Design the front right landing leg of a 350 g camera quadcopter. Millimetres; x right, y forward, z up from the ground below the craft's centre.

- Arm: its floor, z 50.4 to 51.5, has a pocket below with corners (34, 57.7), (34, 48.5), (38, 42.2), (41, 44.2), (48, 49), (50.5, 58.5), (47.6, 64.8), (41, 61.2), plus 0.2 play at its mouth. The floor has a 2 mm hole at (37.6, 51.4), under a boss for a 1.7 mm screw. An 8 × 6.2 window starts 1.5 along the edge (48, 49)–(50.5, 58.5) and reaches from 0.2 outside it to 6 inside.
- Soft foot: five-sided pocket, 2.8 × 6.8 at z 7 about (57.2, 85.7), 2.3 × 5.7 at z 2.6 about (58.4, 88.9).
- Antenna: 22 × 4 × 0.5, housed inside; its lead comes through the window.

Landing load: 17 N upward at the foot. Outdoor use. 60,000 a year.

The foot stands about 40 mm to the side of the seat's middle, so a landing bends the leg and pries at its joint. Unfilled nylon, PA6, gives under a knock rather than cracking, and moulding makes the leg hollow for the antenna.

A 2.4 mm flange fills the arm's pocket. On its outer side a toe passes the window and hooks 1.2 mm over the arm's floor. The leg is hooked in, swung home and held by one screw on the inner side. If the flange levers on its front corner, that screw sees about 17 × 28 / 16 = 30 N.

The leg leans 38° from upright, and the core draws along that lean. The toe's front end leans the same way, and the screw's hole and head pocket flare, so nothing locks in the mould. The hollow ends 8.4 mm above the ground. Below it the leg is solid and steps in to a tapered peg for the foot.

CAD program (build123d, mm):

```python
"""Leg front right."""

from math import hypot, radians, tan
from build123d import *

DRAFT = 1
LEG_TOP = 48
LEG_ROOT = [(41, 44.2), (48, 49), (50.5, 58.5), (47.6, 64.8), (41, 61.2)]
LEG_SOLE = [(-1.9, -4.2), (1.3, -2.8), (2.2, 1), (1.1, 4.2), (-1.9, 3.4)]
FOOT_AT = {"front": (59, 90.5), "rear": (59.5, 77.5)}
FOOT_HIGH = 7
CLEAR = 2
SINK = 3.8
ARM_WALL = 1.1
TANG_BOTTOM = 50.4
LEG_FLANGE, LEG_SCREW, LEG_SINK = [(34, 57.7), (34, 48.5), (38, 42.2)], (37.6, 51.4), 49.4
LEG_HOLLOW = 8.4
PEG_END = 2.6
TOE_ENDS = (2, 9)
TOE_STEM = 2.2
TOE_REACH = 1.4
TOE_T = 1.7
TOE_LEAN = 38


def slope(angle):
    return tan(radians(angle))


def prism(points, z0, z1, draft=DRAFT, r=0):
    """An outline at z0, with corners of radius r, that narrows toward z1."""
    face = Face(Wire.make_polygon([(x, y, z0) for x, y in points]))
    face = face.fillet_2d(r, face.vertices()) if r else face
    face = face if face.normal_at().Z * (z1 - z0) > 0 else -face
    way = Vector(0, 0, z1 - z0)
    return Solid.extrude_taper(face, way, draft) if draft else Solid.extrude(face, way)


def grown(points, by):
    """A polygon's outline, moved outward."""
    corners = [Vector(p) for p in points]
    hand = 1 if sum(a.cross(b).Z for a, b in zip(corners, corners[1:] + corners[:1])) > 0 else -1
    out = []
    for k, p in enumerate(corners):
        a, b = (p - corners[k - 1]).normalized(), (corners[(k + 1) % len(corners)] - p).normalized()
        q = p + Vector(a.Y + b.Y, -a.X - b.X) * (hand * by / (1 + a.dot(b)))
        out.append((q.X, q.Y))
    return out


def leg_section(end, z, inset=0.0):
    """Corners of the front right leg, or of the rear one mirrored ahead, at height z."""
    t, (fx, fy) = z / LEG_TOP, FOOT_AT[end]
    corners = [Vector(fx + sx + (rx - fx - sx) * t, fy + sy + (ry - fy - sy) * t, z) for (rx, ry), (sx, sy) in zip(LEG_ROOT, LEG_SOLE)]
    middle, size = sum(corners, Vector()) / len(corners), [max(v) - min(v) for v in zip(*((c.X, c.Y) for c in corners))]
    return [middle + Vector((c - middle).X * (1 - 2.1 * inset / size[0]), (c - middle).Y * (1 - 3.4 * inset / size[1])) for c in corners]


def leg_shank(end, z0, z1, inset=0.0):
    return Solid.make_loft([Wire.make_polygon(leg_section(end, z, inset)) for z in (z0, z1)], ruled=True)


def leg_seat(grow=0.0):
    return grown([*LEG_FLANGE, *LEG_ROOT], grow)


def toe_plane(out=0.0):
    """The outer face of the leg's flange: x runs ahead along it, y up from the ground, and z outboard."""
    a, b = (Vector(p) for p in LEG_ROOT[1:3])
    along = (b - a).normalized()
    return Plane(a, x_dir=along, z_dir=along.cross(Vector(0, 0, 1))).offset(out)


def leg_toe():
    """A stem that passes the arm's floor, and a hook that lies on it; its front end leans, to draw along the leg."""
    (t0, t1), under = TOE_ENDS, TANG_BOTTOM + ARM_WALL
    end = lambda z: (t1 - (z - TANG_BOTTOM) * slope(TOE_LEAN), z)
    with BuildPart() as p:
        for z, amount in ((TANG_BOTTOM, -TOE_STEM), (under, TOE_REACH)):
            with BuildSketch(toe_plane()):
                Polygon((t0, z), end(z), end(under + TOE_T), (t0, under + TOE_T), align=None)
            extrude(amount=amount)
    return p.part.solid()


def leg_pull(end):
    """The way from the sole up the leg."""
    return (sum(leg_section(end, LEG_TOP), Vector()) - sum(leg_section(end, 0), Vector())).normalized()


def leg_hollow(end):
    """The core of the leg; at its mouth it stays inside the upright flange and behind the toe."""
    mouth = [Vector(x, y, TANG_BOTTOM) for x, y in grown(LEG_ROOT, -1.25)]
    lean = leg_pull(end) * ((TANG_BOTTOM - LEG_TOP) / leg_pull(end).Z)
    middle = sum(mouth, Vector()) / len(mouth)
    mouth = [v + Vector(lean.X * (v.X > middle.X), lean.Y * (v.Y > middle.Y)) * 0.9 for v in mouth]
    face = toe_plane(-TOE_STEM - 0.1)
    mouth = [v - face.z_dir * max(0, face.to_local_coords(v).Z) for v in mouth]
    return Solid.make_loft([Wire.make_polygon(leg_section(end, LEG_HOLLOW, 1.1)), Wire.make_polygon(mouth)], ruled=True)


def leg_screw_hole(end):
    """The screw's hole and the pocket of its head; both flare, so that they draw along the leg."""
    def flared(d, z):
        lean = leg_pull(end) * ((z - LEG_SINK) / leg_pull(end).Z)
        ring = lambda d, x, y, z: Wire.make_circle(d / 2, Plane((LEG_SCREW[0] + x, LEG_SCREW[1] + y, z)))
        return Solid.make_loft([ring(d, 0, 0, LEG_SINK), ring(d + hypot(lean.X, lean.Y) + 0.1, lean.X / 2, lean.Y / 2, z)], ruled=True)
    return [flared(CLEAR, TANG_BOTTOM), flared(SINK - 0.2, LEG_TOP)]


end = "front"
mirrored = False

with BuildPart() as p:
    add([leg_shank(end, FOOT_HIGH, LEG_TOP), prism(leg_seat(), LEG_TOP, TANG_BOTTOM, 0)])
    add([leg_shank(end, PEG_END, FOOT_HIGH, 1), leg_toe()])  # peg of the foot, and toe
    add([leg_hollow(end), *leg_screw_hole(end)], mode=Mode.SUBTRACT)
    if mirrored:
        mirror(about=Plane.YZ, mode=Mode.REPLACE)

result = p.part
```
